Swing arm for one driven wheel of a 62 kg indoor robot; 120 a year. Datum: pivot axis and the arm's inboard face. Seen from outboard, the wheel axis is 99.5 mm to the left, level with the pivot.

- Pivot block, outboard: two M4 screws 14 above and below the pivot. A 15 mm bush flange stands in the arm's plane.
- Around the wheel axis: a 42 mm motor passes through. Six M4 standoffs, outboard, on a 60 mm circle, the first level with the axis. The upper and lower four are bolted through from inboard spacers.
- A post and the spring stand 2 mm inboard, a wall 3.5 mm.
- Wheel load 153 N, 383 N in shocks, 33.5 outboard; the spring pushes down 12 inboard, above the wheel axis.
- At 12 mm of wheel rise the arm must land on a flat stop 80.8 above the pivot, over the wheel axis.
- Cables below: stay above −28 within 75 mm of the pivot, above −36 beyond, also when the wheel hangs 3 mm low.

Twist governs. Wheel and spring are 45.5 mm apart across the arm, so 153 N makes 7.0 N·m. I cut the arm from 5 mm 5052 plate, where this gives about 0.4 degrees. In a 383 N shock its top moves in 1.2 mm of the 2 mm to the spring. In 4 mm plate it would move 2.4 mm and touch.

The arm is a flat laser-cut plate that deepens from 44 mm at its pivot end towards the wheel. A horn rises to 69.4 mm above the pivot. Its top slopes by 6.9 degrees, the angle the arm has turned at full bump, so it lands flat on the stop. The lower edge steps from −25 to −32 mm, above the cables. With the wheel 3 mm low it reaches about −27.4 and −35.9 mm, still above them.

A 43 mm hole passes the motor and a 16 mm one the bush flange. The two level standoff screws and the two block screws are countersunk, because an M4 cap head is 4 mm high and would strike the post or wall. The other four holes are plain.

The model, in build123d:

```python
"""Arm left."""

import functools
import math
from build123d import *

CLEAR = {2: 2.4, 2.5: 2.9, 3: 3.4, 4: 4.5, 5: 5.5}  # clearance holes
SINK = 2.24  # ISO 10642 head, in diameters
DECK_Z = 161
WHEEL_R = 76.2
WHEEL_Y = 118.5
AXLE_Z = WHEEL_R
PIVOT_Y = 19
ARM = WHEEL_Y - PIVOT_Y
ARM_T = 5
ARM_R = 135
BUMP, DROOP = 12, 3  # wheel travel, up and down
BUMP_ANGLE, DROOP_ANGLE = (round(math.degrees(math.asin(v / ARM)), 2) for v in (BUMP, DROOP))
BUFFER_T = 4
BLOCK_SCREW = 14
BUSH_FLANGE = 15
STANDOFF_CIRCLE = 60
MOTOR_D = 42


def turned(point, degrees):
    c, s = math.cos(math.radians(degrees)), math.sin(math.radians(degrees))
    return point[0] * c - point[1] * s, point[0] * s + point[1] * c


def polar(radius, count, start=0):
    return [turned((radius, 0), start + 360 * k / count) for k in range(count)]


def at(origin, z=(0, 0, 1), x=None):
    return Plane(origin, x_dir=x or ((1, 0, 0) if abs(z[0]) < 0.5 else (0, 1, 0)), z_dir=z).location


def holes(points, d):
    with Locations(*points):
        Hole(d / 2)


def sunk_holes(points, m, z, way=1):
    with Locations(*[at((x, y, z), (0, 0, way)) for x, y in points]):
        CounterSinkHole(CLEAR[m] / 2, SINK * m / 2, counter_sink_angle=90)


STANDOFFS = polar(STANDOFF_CIRCLE / 2, 6)
LEVEL_STANDOFFS = [p for p in STANDOFFS if abs(p[1]) < 1]
TIE_STANDOFFS = [p for p in STANDOFFS if abs(p[1]) > 1]


@functools.cache
def make_arm_right():
    """The pivot is the origin. The horn's top lies flat on the bump stop at full bump; the lower edge stays above the cables."""
    horn = [turned((x, DECK_Z - BUFFER_T - AXLE_Z), -BUMP_ANGLE) for x in (88, 107)]
    with BuildPart() as arm:
        with BuildSketch() as shape:
            with BuildLine():
                edge = Polyline((130, -32), (82, -32), (76, -25), (-14, -22), (-14, 22), (90, 46), *horn)
                ThreePointArc(horn[1], (ARM_R, 0), edge @ 0)
            make_face()
            fillet(shape.vertices(), 2)
        extrude(amount=ARM_T, dir=(0, 0, 1))
        holes([(ARM, 0)], MOTOR_D + 1)
        holes([(0, 0)], BUSH_FLANGE + 1)
        holes([(ARM + x, y) for x, y in TIE_STANDOFFS], CLEAR[4])
        sunk_holes([(ARM + x, y) for x, y in LEVEL_STANDOFFS] + [(0, BLOCK_SCREW), (0, -BLOCK_SCREW)], 4, 0, -1)
    return arm.part


result = mirror(make_arm_right(), Plane.YZ)
```
